On top of a motor's rear end a small cover has to turn the cable forward, protect its cores and take a 60 N pull. The datum is the point midway between two M3 threads, 12 mm to either side, on the flat it sits on; their screws are 6 mm long with 5.6 mm heads. The 7.5 mm cable leaves forward with its axis 4.3 mm above the flat, and rests on a shelf below. Four loose cores come up through a notch and loop as far as 8.3 mm behind the datum. The notch begins 6 mm ahead of it, 16.2 mm wide, narrowing to 14.6 mm at its rear end, 8.4 mm behind the datum, and the stator's flat side continues forward from the notch's front end. A rubber seal 2.3 mm thick sits round the cable, 6 to 8.3 mm ahead. Nothing may rise more than 12 mm above the flat. The surroundings are indoor and warm, at IP40, and 20,000 are needed a year.

The cable pull sets the inside of this cover. Three forks, each 1.1 mm thick at the tip, come down over the jacket and bite 0.8 mm into either side as the screws tighten. A 60 N pull is 20 N a fork. Their flared mouth, 8.2 mm wide, finds the 7.5 mm jacket by itself.

The forks stand between two tongues that reach 1.5 mm into the notch and locate the cover. Webs tie the tongues to the screw posts, so the load goes straight to the screws.

Glass-filled PA6 keeps the forks stiff when warm. The shell is 36 mm wide, 21 mm long and 10.2 mm high, with 1.5 mm walls and sloping sides. The screws sit in open wells on 2 mm seats, which leaves 4 mm of thread in the metal.

The walls are drafted along the vertical, and the cable's arch is open at the bottom. The mould therefore needs no slides.

The part in CadQuery (millimetres):

```python
"""Hood."""

import math
import cadquery as cq

FRONT_LENGTH = 17.5
SHEET = 0.5
STATOR_SHEETS = 128  # the die gauges the strip and parts the pack at 64 +-0.25
STACK = STATOR_SHEETS * SHEET
STACK_END = FRONT_LENGTH + STACK
FENCE_DRAFT = 0.7
HOOD_AT = 87.5
HOOD_FRONT, HOOD_BACK = -10.6, 10.4
HOOD_W, HOOD_TOP_W, HOOD_HIGH = 36, 15, 10.2
HOOD_SKIRT = 1.8
HOOD_TOP_BACK, HOOD_BACK_HIGH = 4.2, 4.4  # the sloping back
HOOD_FRONT_LEAN = 5
HOOD_DRAFT = 1.5
HOOD_WALL = 1.5
HOOD_EDGE_R = 0.4
HOOD_INSIDE_R = 0.5
HOOD_SCREW_Y = 12
HOOD_WELL = 6.4
HOOD_SEAT = 2
HOOD_HOLE = 3.4
TONGUE_T, TONGUE_DOWN, TONGUE_PLAY = 1.2, 1.5, 0.3  # locate the hood in the notch
TONGUE_SPAN = 15.2  # over both roots: about 0.25 of play a side where the notch is narrowest beside them
CABLE_D = 7.5
CABLE_UP = 4.3
CABLE_PLAY = 0.3
FORKS, FORK_T, FORK_PITCH = 3, 1.1, 2.6
FORKS_LENGTH = (FORKS - 1) * FORK_PITCH + FORK_T
FORK_BITE, FORK_CROWN_BITE = 0.8, 0.4  # from each side, and from above
FORK_MOUTH, FORK_FLARE = 8.2, 3
FORK_AT = STACK_END - HOOD_AT + TONGUE_PLAY  # a hard pull lays the first fork against the stack's end
POST_WEB = 3.8  # from a tongue's rear end, as far as the screw post lies close beside it
GROMMET_AT = -8.3


def tan(degrees):
    return math.tan(math.radians(degrees))


def both_sides(half):
    """A point list on +x, and its mirror image."""
    return half + [(-x, y) for x, y in reversed(half) if abs(x) > 1e-6]


def hood_section(wall=0.0):
    """Across the hood: a low skirt, sloping sides and a flat top; with wall, the room inside."""
    foot = HOOD_W / 2 - HOOD_SKIRT * tan(HOOD_DRAFT)
    slope = math.degrees(math.atan2(HOOD_HIGH - HOOD_SKIRT, foot - HOOD_TOP_W / 2))
    knee = wall * tan((90 - slope) / 2)
    return both_sides([
        (HOOD_W / 2 - wall, 0),
        (foot - wall + knee * tan(HOOD_DRAFT), HOOD_SKIRT - knee),
        (HOOD_TOP_W / 2 - wall * tan(slope / 2), HOOD_HIGH - wall),
    ])


def hood_block(wall=0.0):
    back = HOOD_BACK - HOOD_BACK_HIGH * tan(HOOD_DRAFT)
    ends = [
        cq.Plane((HOOD_FRONT, 0, 0), normal=(-1, 0, tan(HOOD_FRONT_LEAN))),
        cq.Plane((HOOD_BACK, 0, 0), normal=(1, 0, tan(HOOD_DRAFT))),
        cq.Plane((back, 0, HOOD_BACK_HIGH), normal=(HOOD_HIGH - HOOD_BACK_HIGH, 0, back - HOOD_TOP_BACK)),
    ]
    block = cq.Workplane("YZ").polyline(hood_section(wall)).close().extrude(HOOD_W, both=True)
    for end in ends:
        block = block.cut(cq.Workplane(end).workplane(offset=-wall).rect(4 * HOOD_W, 4 * HOOD_W).extrude(2 * HOOD_W))
    return block


def screw_wells(width, depth):
    """Round-ended wells about the hood's screws, open to the sides; width is at the top."""
    y = HOOD_SCREW_Y + HOOD_W / 2
    return (
        cq.Workplane("XY", origin=(0, 0, HOOD_HIGH))
        .pushPoints([(0, -y), (0, y)])
        .slot2D(HOOD_W + width, width, 90)
        .extrude(-depth, taper=HOOD_DRAFT)
    )


def cable_arch():
    """The arch in the hood's front wall."""
    r = CABLE_D / 2 + CABLE_PLAY / 2
    foot = r + CABLE_UP * tan(HOOD_DRAFT)
    return (
        cq.Workplane("YZ", origin=(HOOD_FRONT, 0, 0))
        .moveTo(-r, CABLE_UP)
        .lineTo(-foot, 0)
        .lineTo(foot, 0)
        .lineTo(r, CABLE_UP)
        .threePointArc((0, CABLE_UP + r), (-r, CABLE_UP))
        .close()
        .extrude(GROMMET_AT - HOOD_FRONT)
    )


def hood_tongues():
    """Two tongues that reach into the notch, and between them the forks that grip the jacket."""
    length, y = FORKS_LENGTH, (TONGUE_SPAN - TONGUE_T) / 2
    top = HOOD_HIGH - HOOD_WALL / 2
    grown = 2 * (top + TONGUE_DOWN) * tan(FENCE_DRAFT)
    r = CABLE_D / 2 - FORK_BITE
    crown, knee = CABLE_UP + CABLE_D / 2 - FORK_CROWN_BITE, FORK_FLARE - TONGUE_DOWN
    flank = r + (crown - r - knee) * tan(FENCE_DRAFT)
    tongues = (
        cq.Workplane("XY", origin=(FORK_AT + length / 2, 0, top))
        .rect(length + grown, 2 * y + TONGUE_T)
        .extrude(-(top + TONGUE_DOWN), taper=FENCE_DRAFT)
    )
    gaps = (
        cq.Workplane("XY", origin=(FORK_AT + length / 2, 0, -TONGUE_DOWN))
        .rarray(FORK_PITCH, 1, FORKS - 1, 1)
        .rect(FORK_PITCH - FORK_T, 2 * y - TONGUE_T)
        .extrude(top + TONGUE_DOWN, taper=FENCE_DRAFT)
    )
    throat = (
        cq.Workplane("YZ")
        .moveTo(-r, crown - r)
        .lineTo(-flank, knee)
        .lineTo(-FORK_MOUTH / 2, -TONGUE_DOWN)
        .lineTo(FORK_MOUTH / 2, -TONGUE_DOWN)
        .lineTo(flank, knee)
        .lineTo(r, crown - r)
        .threePointArc((0, crown), (-r, crown - r))
        .close()
        .extrude(HOOD_W, both=True)
    )
    return tongues.cut(gaps).cut(throat)


def post_webs():
    """Each joins a tongue to the screw post beside it, and ends flush with the last fork."""
    y, grown = (TONGUE_SPAN - TONGUE_T) / 2, 2 * (HOOD_HIGH + TONGUE_DOWN) * tan(FENCE_DRAFT)
    middle = (HOOD_SCREW_Y + y) / 2
    return (
        cq.Workplane("XY", origin=(FORK_AT + FORKS_LENGTH - POST_WEB / 2, 0, HOOD_HIGH))
        .pushPoints([(0, -middle), (0, middle)])
        .rect(POST_WEB + grown, HOOD_SCREW_Y - y)
        .extrude(-HOOD_HIGH, taper=FENCE_DRAFT)
    )


def hood_room():
    return (
        hood_block(HOOD_WALL)
        .faces(">Z")
        .edges()
        .fillet(HOOD_INSIDE_R)
        .cut(screw_wells(HOOD_WELL + 2 * HOOD_WALL, HOOD_HIGH))
        .cut(hood_tongues())
        .cut(post_webs())
    )


screw_holes = (
    cq.Workplane("XY")
    .pushPoints([(0, -HOOD_SCREW_Y), (0, HOOD_SCREW_Y)])
    .circle(HOOD_HOLE / 2)
    .extrude(HOOD_SEAT)
)
hood = (
    hood_block()
    .edges("not <Z")
    .fillet(HOOD_EDGE_R)
    .union(hood_tongues())
    .cut(hood_room())
    .cut(cable_arch())
    .cut(screw_wells(HOOD_WELL, HOOD_HIGH - HOOD_SEAT))
    .cut(screw_holes)
)

result = hood
```
